This is the lower deck of a 115 g quadcopter; arms, posts, controller and camera cage all meet on it. Positions are in mm from the craft's centre, x sideways, y to the rear.

- Four arms lie underneath along the diagonals. Their M2 screws enter knurled nuts at (±6.36, ±6.36), with shanks 3.29 across and 1.4 long and heads 4.5 across on top. Each nut presses down with 12 N at full thrust.
- M2 screws for four posts: (±9, −25) and (±9, 39.3).
- M2 screws for the controller: (±18.03, 0) and (0, ±18.03).
- Two upright camera plates, 1.5 thick, at x = ±8.75. Each has a tab 6 long centred at y = −33.8, and a horn whose rear face is at y = −41.4.
- Between these plates the camera tilts 40° up and down, about an axis at y = −35.6, 7.5 above the deck. Fully down, its lens dips 1.3 below the deck's top and reaches back to y = −38.2 there.
- Outdoor use; every gram counts.
- 10,000 a year.

The plate is a flat pattern of holes, so I rout it from phenolic laminate. At 1.5 mm thick it hides the 1.4 mm nut shanks, and the arms clamp against the sheet, not the nuts. The nut holes are 3.2 mm, so the knurls cut their own seat. Under each nut head 12 N spreads over 7.9 mm², only 1.5 MPa.

The outline follows the screws: a narrow spine for the posts, with a pointed lobe on each side for the outer controller screws. About 1.6 mm of sheet remains beyond those holes.

The camera slots are 1.6 × 7 mm. That width passes a 1.5 mm cutter, and the corners of the 6 mm tab bear in the slot's round ends. The front edge at y = −41.3 stops 0.1 mm short of the horns. Between the horns it steps back to y = −37.9, which clears the lowered lens by 0.3 mm. Three rear slots, 2.6 mm wide, save about 0.2 g. A window lies behind the nose, and the tail is notched.

The part in build123d (millimetres):

```python
"""Bottom plate."""

import math
from build123d import *

M2_CLEAR = 2.2
PRESS_NUT_HOLE = 3.2
PLATE_T = 1.5
ARM_ANGLES = (135, 225, 45, 315)
ARM_SCREW_R = 9
NOSE_Y, CHIN_Y = -41.3, -37.9
STANDOFF_X, STANDOFF_YS = 9, (-25, 39.3)
NOSE = [(0, CHIN_Y, 0), (4, CHIN_Y, 6), (8, NOSE_Y, 1), (10.2, NOSE_Y, 1.5)]
TAIL = [(11.4, 41.8, 2.2), (7.6, 41.8, 2), (3, 37.6, 3), (0, 37.6, 0)]
BOTTOM_SIDE = [(13.5, -20, 8), (10.2, -12, 3), (22.2, 0, 3.5), (11, 11.2, 3), (11, 30, 0)]
CAMERA_WINDOW = [(0, -34.5, 0), (3.6, -34.5, 2), (5.3, -32, 2), (5.3, -28.5, 1.2), (0, -28.5, 0)]
SLOT_W = 1.6
BOTTOM_SLOT_W, BOTTOM_SLOTS = 2.6, [(0, 22.5, 34), (4.9, 18.5, 35)]
TAB_X = 8.75
TAB_Y = -33.8
TAB_SLOT_L = 7
BOARD_HOLE_R = 25.5 / math.sqrt(2)


def turned(x, y, angle):
    c, s = math.cos(math.radians(angle)), math.sin(math.radians(angle))
    return x * c - y * s, x * s + y * c


def both_sides(half):
    """A symmetric outline from its +x half; a corner on the middle line is kept only if it has a radius."""
    return [c for c in half if c[0] or c[2]] + [(-x, y, r) for x, y, r in reversed(half) if x]


def outline(corners):
    """The face inside corners (x, y, radius)."""
    with BuildSketch() as face:
        with BuildLine():
            FilletPolyline(*[c[:2] for c in corners], radius=[c[2] for c in corners], close=True)
        make_face()
    flat = face.sketch.face()
    return flat if flat.normal_at().Z > 0 else -flat


def slots(rows, width):
    """Lengthwise slots (x, from y, to y), on both sides."""
    with BuildSketch() as cut:
        for x, y0, y1 in rows:
            with Locations(*[(side, (y0 + y1) / 2) for side in {x, -x}]):
                SlotOverall(y1 - y0, width, rotation=90)
    return cut.sketch


STANDOFFS = [(side * STANDOFF_X, y) for y in STANDOFF_YS for side in (1, -1)]
BOARD_SCREWS = [turned(BOARD_HOLE_R, 0, a) for a in range(0, 360, 90)]
ARM_SCREWS = [turned(ARM_SCREW_R, 0, a) for a in ARM_ANGLES]
TAB_SLOTS = [(TAB_X, TAB_Y - TAB_SLOT_L / 2, TAB_Y + TAB_SLOT_L / 2)]

with BuildPart() as plate:
    extrude(outline(both_sides(NOSE + BOTTOM_SIDE + TAIL)), PLATE_T)
    extrude(outline(both_sides(CAMERA_WINDOW)), PLATE_T, mode=Mode.SUBTRACT)
    extrude(slots(TAB_SLOTS, SLOT_W), PLATE_T, mode=Mode.SUBTRACT)
    extrude(slots(BOTTOM_SLOTS, BOTTOM_SLOT_W), PLATE_T, mode=Mode.SUBTRACT)
    with Locations(*STANDOFFS, *BOARD_SCREWS):
        Hole(M2_CLEAR / 2)
    with Locations(*ARM_SCREWS):
        Hole(PRESS_NUT_HOLE / 2)

result = plate.part
```
